An operator's tablet, 280 by 218 mm and 0.7 kg, is to be fixed to an upright profile post by this part. The tablet's flat back has four M4 threads, 7 mm deep, at the corners of a 75 mm square, and the post offers a flat face 40 mm wide with one vertical slot in its middle for M6 nuts; behind this face the post widens to 52 mm. Fingers press the screen with up to 9 N, even at its edge 140 mm from the middle, the hall is dry, and 1,000 parts are needed a year.

The tablet's threads lie 37.5 mm from the middle, and the post reaches 26 mm at its widest, so the 7 mm heads of the M4 screws clear it by 8 mm. A flat plate can therefore go on the post first, and the tablet's screws are then driven from behind, beside the post.

The plate is 95 mm square, which leaves 10 mm from each M4 hole to the edge. Two M6 screws hold it in the slot, 50 mm apart one above the other, so it cannot swing. They are countersunk, because the tablet's back lies flat on them.

The sunk M6 heads are 3.7 mm deep, so the plate is 5 mm thick. M4 screws 10 mm long then reach 5 mm into the tablet. The press at the edge is only 9 x 0.14 = 1.3 N m. The plate is laser-cut from 5052 sheet and countersunk.

The part in build123d (millimetres):

```python
"""Screen plate."""

from typing import NamedTuple
from build123d import *

UP, DOWN = (0, 0, 1), (0, 0, -1)
ON = (Align.CENTER, Align.CENTER, Align.MIN)
PITCH = {2: 0.4, 3: 0.5, 4: 0.7, 5: 0.8, 6: 1.0, 8: 1.25, 12: 1.75}
CLEARANCE = {2: 2.4, 3: 3.4, 4: 4.5, 5: 5.5, 6: 6.6, 8: 9}
VESA, SCREEN_PLATE, SCREEN_PLATE_SCREW_Y = 75, (95, 95, 5), 25  # VESA 75


class Holes(NamedTuple):
    """Like holes: their mouths, the way in, and how they are finished."""
    at: list
    along: tuple
    d: float
    depth: float
    kind: str = "drill"  # drill, tap or ream
    through: bool = True
    counterbore: tuple = (0, 0)
    countersink: float = 0
    fine: float = 0

    pitch = property(lambda h: h.fine or PITCH[h.d])
    drill_d = property(lambda h: round((h.d - h.pitch) * 10 + 0.01) / 10 if h.kind == "tap" else h.d - 0.2 * (h.kind == "ream"))
    drill_depth = property(lambda h: h.depth + (0 if h.through or h.kind == "drill" else 3 * h.pitch if h.kind == "tap" else 1))


def cut_holes(*sets):
    """Cuts the holes from the piece that is being built."""
    for h in sets:
        with Locations(*[Plane(p, z_dir=h.along) for p in h.at]):
            Cylinder(h.d / 2, h.depth, align=ON, mode=Mode.SUBTRACT)
            if h.drill_depth > h.depth:
                Cylinder(h.drill_d / 2, h.drill_depth, align=ON, mode=Mode.SUBTRACT)
            if h.counterbore[0]:
                Cylinder(h.counterbore[0] / 2, h.counterbore[1], align=ON, mode=Mode.SUBTRACT)
            if h.countersink:
                Cone(h.countersink / 2, 0.5, h.countersink / 2 - 0.5, align=ON, mode=Mode.SUBTRACT)


def cores(grid, across, high, z=0):
    return [((i - (across - 1) / 2) * grid, (k - (high - 1) / 2) * grid, z) for i in range(across) for k in range(high)]


VESA_THREADS = Holes(cores(VESA, 2, 2), UP, 4, 7, "tap")
SCREEN_PLATE_SINKS = Holes([(0, y, SCREEN_PLATE[2]) for y in (-SCREEN_PLATE_SCREW_Y, SCREEN_PLATE_SCREW_Y)], DOWN, CLEARANCE[6], SCREEN_PLATE[2], countersink=13.6)

with BuildPart() as plate:
    with BuildSketch():
        RectangleRounded(*SCREEN_PLATE[:2], 8)
    extrude(amount=SCREEN_PLATE[2])
    cut_holes(Holes(VESA_THREADS.at, UP, CLEARANCE[4], SCREEN_PLATE[2]), SCREEN_PLATE_SINKS)

result = plate.part
```
